- Where it goes: on the outer end of a machine's support leg, to close the gap down to the floor in front of the levelling foot and to offer a place for a floor anchor.
- Datum: the floor, and the leg's end face.
- The leg is 100 mm square, with its centre 141 mm above the floor. Levelling shifts that by up to 3 mm either way.
- The end face has four M8 threads on a 66 mm square about the leg's centre.
- The levelling foot, 60 mm across, stands with its centre 70 mm behind the end face and carries the weight.
- An M12 anchor, where a customer wants one, may pull up with 1 kN. It needs room for a drill in front of the leg.
- Pallet trucks will knock against it. Indoors. 400 a year.

The foot carries the machine, so this part only has to follow the floor. It is one piece of 5 mm S235, laser-cut, folded and powder coated. Its four holes are upright slots with 3 mm of travel each way: the leg is levelled first, then the shoe is pushed down to the floor and tightened.

The toe folds outward by 60 mm. Its 13.5 mm anchor hole lies 42 mm in front of the leg, where a drill passes. At 1 kN the lever to the middle of the upright plate is about 40 mm. The weakest place is the 70 mm left between the bend reliefs: 39,500 / (70 × 25 / 6) = 135 MPa, which S235 bears.

Two wings fold back under the leg. They stiffen the plate against knocks and close the corners in front of the foot. They stop 8 mm below the leg, so the 3 mm of adjustment never brings them against it. The reliefs at their ends keep the folds from tearing.

CAD program (CadQuery, mm):

```python
"""Leg shoe."""

import math
import cadquery as cq

DECK_Z = 195
CROSS_WALL = 4
LEG = 100
LEG_SCREWS = 66
SHOE_T, SHOE_TOE, SHOE_WING, SHOE_SET = 5, 60, 48, 3
CLEAR = {3: 3.4, 4: 4.5, 5: 5.5, 6: 6.6, 8: 9, 10: 11, 12: 13.5}


def bend_radius(t):
    return t if t < 3 else 1.5 * t


def k_factor(t):
    return 0.38 if t < 3 else 0.43


def allowance(t, angle=90):
    return math.radians(abs(angle)) * (bend_radius(t) + k_factor(t) * t)


def setback(t, angle=90):
    """From the corner of the outer faces to the bend line."""
    return (bend_radius(t) + t) * math.tan(math.radians(angle) / 2) - allowance(t, angle) / 2


LEG_Z = DECK_Z - CROSS_WALL - LEG / 2


def leg_shoe():
    """y is the height above the floor; the toe folds outward, the wings fold back under the leg."""
    t, r = SHOE_T, bend_radius(SHOE_T)
    top = LEG_Z + LEG / 2
    low, high = setback(t) + 14, LEG_Z - LEG / 2 - 8

    shoe = (
        cq.Workplane("YZ")
        .polyline([(0, 0), (top, 0), (top, t), (t, t), (t, SHOE_TOE), (0, SHOE_TOE)])
        .close()
        .extrude(LEG / 2, both=True)
        .edges("|X and <Y and <Z").fillet(r + t)
        .edges(cq.selectors.NearestToPointSelector((0, t, t))).fillet(r)
        .edges("(|Y and >Z) or (|Z and >Y)").fillet(5)
    )

    sides = (
        cq.Workplane("XY")
        .pushPoints([(side * LEG / 2, (low + high) / 2) for side in (-1, 1)])
        .rect(2 * (r + t), high - low + t)
        .extrude(t)
    )
    reliefs = (
        cq.Workplane("XY")
        .pushPoints([(side * LEG / 2, y) for side in (-1, 1) for y in (low - t / 2, high + t / 2)])
        .slot2D(2 * (r + t) + t, t)
        .extrude(t)
    )
    screws = (
        cq.Workplane("XY", origin=(0, LEG_Z, 0))
        .rarray(LEG_SCREWS, LEG_SCREWS, 2, 2)
        .slot2D(2 * SHOE_SET + CLEAR[8], CLEAR[8], 90)
        .extrude(t)
    )
    # for a floor anchor, where one is wanted
    anchor = cq.Workplane("XZ").center(0, SHOE_TOE - 18).circle(CLEAR[12] / 2).extrude(-t)
    shoe = shoe.cut(sides).cut(reliefs).cut(screws).cut(anchor)

    base = cq.Workplane("XY", origin=(0, low, t - SHOE_WING))
    inside = (
        base.box(LEG - 2 * t, high - low, SHOE_WING - t, centered=(True, False, False))
        .edges("|Y and >Z").fillet(r)
    )
    wings = (
        base.box(LEG, high - low, SHOE_WING, centered=(True, False, False))
        .edges("|Y and >Z").fillet(r + t)
        .cut(inside)
        .edges("|X and <Z").fillet(3)
    )
    return shoe.union(wings)


result = leg_shoe()
```
